Operators unscrew this cover by gloved hand to reach a paint head's cup, and it also encloses shaping air at 4 bar; 100 are needed a year. Measured forward from a 90 mm shoulder on the manifold, there is a fixed collar, 91 mm outside and 84 mm inside, up to 4.5 mm, an M82 x 1.5 male thread from 4 to 19 mm, a 69.9 mm spindle housing up to 57 mm with an O-ring at 52.5 to 54.6, and an air cap of 69.8 mm from 67 to 76 mm, with an O-ring at 70 to 72.1, that steps down there to 67.8 mm and must be the cover's stop. What leaks from small outlets at 2.2 mm must run out into view, and solvent-wet cloths wipe the outside daily.

The cover is screwed on until its lip meets the air cap's step, so that stop fixes its place. It is 75 mm long and begins 5.5 mm ahead of the shoulder, which leaves a 1 mm gap in front of the collar for leaks to show.

Inside, 12 mm of M82 x 1.5 thread leads by a cone to a 70 mm bore. Both O-rings seal on that one diameter, so the air between them pushes the cover only through the air cap, with about 800 N at 4 bar, which the thread holds. The lip's 68 mm mouth passes the cap's front with 0.1 mm to spare.

The grip is 90 mm across and 16 mm long, with 36 flutes made by a 4 mm ball, 0.6 mm deep and running out forwards. Grip and cover are one piece, with no seam to hold paint. Ahead of the grip the outside hollows to about 75.7 mm, which saves weight. The 2.8 mm wall left there sees only 5 MPa from the air.

It is turned from 6061-T6 tube, fluted, then polished and anodised so that it wipes clean.

The model, in build123d:

```python
"""Shroud. The fluted ring that the hand turns is one with the waisted cover.
Its z runs forward from its rear end, which lies 5.5 mm ahead of the manifold's shoulder."""

from build123d import *

EDGE = 0.5
SHROUD_THREAD = 82
SPINDLE_D = 70
GRIP_D, GRIP_L, GRIP_ROUND, WAIST_D, WAIST_AT = 90, 16, 5, 77.5, 40
BAND_D, BAND_AT, BAND_END_D, BAND_END, SHROUD_L, MOUTH_D = 76.5, 62.5, 73, 72.5, 75, 68
FLUTES = 36
FLUTE_BALL = 4
FLUTE_DEPTH = 0.6
FLUTE_FROM = 3
FLUTE_TO = 14
SHROUD_THREAD_L, SHROUD_CONE_END, SHROUD_LIP = 12, 30, 70.5


class Round(float):
    """A corner's radius, where a plain number is its chamfer."""


def section(*corners):
    """The half section of a turned piece, from corners (diameter, z) or (diameter, z, chamfer or Round)."""
    with BuildSketch() as half:
        Polygon(*[(c[0] / 2, c[1]) for c in corners], align=None)
        for d, z, size in (c for c in corners if len(c) == 3):
            corner = half.vertices().sort_by_distance((d / 2, z))[0]
            (fillet if isinstance(size, Round) else chamfer)(corner, size)
    return Plane.XZ * half.sketch


def flute_line():
    """Where the middle of the ball that forms a flute begins and ends: (radius, z)."""
    clear = GRIP_D / 2 + FLUTE_BALL / 2
    return (clear - FLUTE_DEPTH, FLUTE_FROM), (clear, FLUTE_TO)


relief = SHROUD_THREAD + 0.5
with BuildPart() as shroud:
    with BuildSketch(Plane.XZ) as wall:
        with BuildLine():
            Polyline(*[(d / 2, z) for d, z in (
                (BAND_D, BAND_AT), (BAND_END_D, BAND_END), (MOUTH_D + 0.8, SHROUD_L), (MOUTH_D, SHROUD_L), (MOUTH_D, SHROUD_LIP), (SPINDLE_D, SHROUD_LIP),
                (SPINDLE_D, SHROUD_CONE_END), (SHROUD_THREAD - 3, SHROUD_THREAD_L + 3), (relief, SHROUD_THREAD_L + 3), (relief, SHROUD_THREAD_L), (SHROUD_THREAD, SHROUD_THREAD_L),
                (SHROUD_THREAD, 0), (GRIP_D - 2 * EDGE, 0), (GRIP_D, EDGE), (GRIP_D, GRIP_L))])
            ThreePointArc((GRIP_D / 2, GRIP_L), (WAIST_D / 2, WAIST_AT), (BAND_D / 2, BAND_AT))
        make_face()
        fillet(wall.vertices().sort_by_distance((GRIP_D / 2, GRIP_L))[0], GRIP_ROUND)
    revolve(axis=Axis.Z)
    (r0, z0), (r1, z1) = flute_line()
    along = Plane((r0, 0, z0), x_dir=(0, 1, 0), z_dir=(r1 - r0, 0, z1 - z0))
    with BuildPart(mode=Mode.PRIVATE) as flute:
        revolve(along * section((0, -FLUTE_BALL / 2 - 0.01), (FLUTE_BALL, -FLUTE_BALL / 2 - 0.01, Round(FLUTE_BALL / 2 - 0.01)), (FLUTE_BALL, z1 - z0 + 1), (0, z1 - z0 + 1)), Axis(along.origin, along.z_dir))
    with PolarLocations(0, FLUTES):
        add(flute.part, mode=Mode.SUBTRACT)

result = shroud.part
```
